- The last gear of a toy's drive. It turns the axle, and the axle turns the wheel.
- Axle: 2.5 mm steel, knurled between levels −0.5 and 4.5. Levels run along the axle, plus toward the cover.
- Driver: nylon gear, 40 teeth, module 0.5, 20°, profile shift +0.1, at 16.24 mm centres, levels 1.8 to 5.2. This gear turns 1.6 times as fast.
- Wheel on the same axle: its 5.2 mm hub ends at level −5 and needs a stop there.
- Cover: thrust face at level 5.65.
- Room round the teeth: 7.1 mm from the axle.
- Stall torque 0.08 N m; 139 rpm running.
- 600,000 pieces a year.

Turning 1.6 times as fast as a 40-tooth gear means 25 teeth. With a small negative shift they measure 13.25 mm across and keep about 0.5 mm from the housing.

The stall torque has to cross the press fit: 80 N mm at a 1.25 mm radius is 64 N. So the bore, 2.42 mm, grips over 6.5 mm and covers the whole knurl. Before that it is relieved, which lets the axle enter straight and keeps the pressing short.

One hub runs on to level −5, where it meets the wheel's hub and sets the wheel's place without a spacer. The other ends at 5.4 and leaves 0.25 mm to the cover. Both are 5.2 mm across, for enough wall round the press fit.

Acetal, injection moulded, pairs with the nylon driver. The teeth are 3.8 mm wide on a 1.2 mm web, and a stall bends them at about 25 MPa.

CAD program (FreeCAD, mm):

```python
"""Axle gear."""

import FreeCAD as App
import Part
from FreeCAD import Vector
from math import acos, cos, pi, radians, sin, tan

DRAFT = 1
INSIDE_R = 0.3
RELIEF = 0.15
# Axle teeth
COUNT, MODULE, SHIFT, ADDENDUM, THINNING = 25, 0.5, -0.25, 1, 0
PRESSURE_ANGLE, DEDENDUM = radians(20), 1.25
FRONT_THRUST = 5.4
AXLE_GEAR_FACE = (1.4, 5.2)
AXLE_HUB_D = 5.2
WEB = 1.2
RIM = 1.3
BORE_LEAD = 0.2
PRESS = 0.08
WHEEL_FACE = (-18.4, -5)
AXLE_D = 2.5
GRIP = 6.5
SLOPE = tan(radians(DRAFT))
BASE_R = MODULE * COUNT / 2 * cos(PRESSURE_ANGLE)
ROOT_R = MODULE * (COUNT / 2 + SHIFT - DEDENDUM)


def post(d, root, tip):
    """A round post or pocket, d across at the root and drafted toward the tip."""
    height = abs(tip - root)
    return Part.makeCone(d / 2, d / 2 - height * SLOPE, height, Vector(0, 0, root), Vector(0, 0, tip - root))


def lead_in(d, mouth, lead):
    """Chamfer at the mouth of a hole that runs up."""
    return Part.makeCone(d / 2 + lead, d / 2, lead, Vector(0, 0, mouth))


def bore(d, mouth, end, land):
    """A hub's bore, chamfered where its shaft enters: a lead-in at the mouth, a drafted guide (relieved before a press seat), and a straight land at the far end."""
    guide = end - mouth - land
    hole = Part.makeCylinder(d / 2, end - mouth, Vector(0, 0, mouth))
    return hole.multiFuse([
        post(d + 2 * (RELIEF + guide * SLOPE), mouth, mouth + guide),
        lead_in(d, mouth + guide, RELIEF),
        lead_in(d, mouth, BORE_LEAD + RELIEF + guide * SLOPE),
    ]).removeSplitter()


def polar(r, angle, level):
    return Vector(r * cos(angle), r * sin(angle), level)


def circles_at(part, level):
    """The circles that lie flat at a level."""
    return [
        e for e in part.Edges
        if isinstance(e.Curve, Part.Circle)
        and abs(e.BoundBox.ZMin - level) < 1e-3
        and abs(e.BoundBox.ZMax - level) < 1e-3
    ]


def boss(d, root, top, edge_r):
    """A drafted boss or pocket with a rounded edge at the top."""
    row = post(d, root, top)
    return row.makeFillet(edge_r, circles_at(row, top))


def half_tooth(r):
    """Half the angle that an involute tooth takes at radius r."""
    pressure = acos(min(BASE_R / r, 1))
    at_pitch = (pi / 2 + 2 * SHIFT * tan(PRESSURE_ANGLE) - THINNING / MODULE) / COUNT
    return at_pitch + tan(PRESSURE_ANGLE) - PRESSURE_ANGLE - tan(pressure) + pressure


def spline(points):
    curve = Part.BSplineCurve()
    curve.interpolate(points)
    return curve.toShape()


def gear_outline(level):
    """Involute teeth with round roots; the first points along x."""
    tip = MODULE * (COUNT / 2 + SHIFT + ADDENDUM)
    foot = max(BASE_R, ROOT_R + 0.3 * MODULE)
    radii = [foot + (tip - foot) * share for share in (0, 0.15, 0.4, 0.7, 1)]
    pitch = 2 * pi / COUNT
    edges = []
    for k in range(COUNT):
        turn = k * pitch
        rise = [polar(r, turn - half_tooth(r), level) for r in radii]
        fall = [polar(r, turn + half_tooth(r), level) for r in reversed(radii)]
        next_foot = polar(foot, turn + pitch - half_tooth(foot), level)
        edges += [
            spline(rise),
            Part.Arc(rise[-1], polar(tip, turn, level), fall[0]).toShape(),
            spline(fall),
            Part.Arc(fall[-1], polar(ROOT_R, turn + pitch / 2, level), next_foot).toShape(),
        ]
    return Part.Face(Part.Wire(edges))


def hub_roots(part, *levels):
    """The circles where a hub meets its web."""
    return [min(circles_at(part, level), key=lambda e: e.Curve.Radius) for level in levels]


def webbed_wheel(back, front):
    """A toothed rim on a web in its middle."""
    wheel = gear_outline(back).extrude(Vector(0, 0, front - back))
    recess = (front - back - WEB) / 2
    for face, floor in ((front, front - recess), (back, back + recess)):
        wheel = wheel.cut(boss(2 * (ROOT_R - RIM), face, floor, INSIDE_R))
    return wheel


middle = sum(AXLE_GEAR_FACE) / 2
gear = webbed_wheel(*AXLE_GEAR_FACE)
for end in (WHEEL_FACE[1], FRONT_THRUST):  # the long hub stops against the wheel
    gear = gear.fuse(post(AXLE_HUB_D, middle, end))
gear = gear.removeSplitter()
gear = gear.makeFillet(INSIDE_R, hub_roots(gear, middle - WEB / 2, middle + WEB / 2))
gear = gear.cut(bore(AXLE_D - PRESS, WHEEL_FACE[1], FRONT_THRUST, GRIP))

result = gear.removeSplitter()
Part.show(result)
```
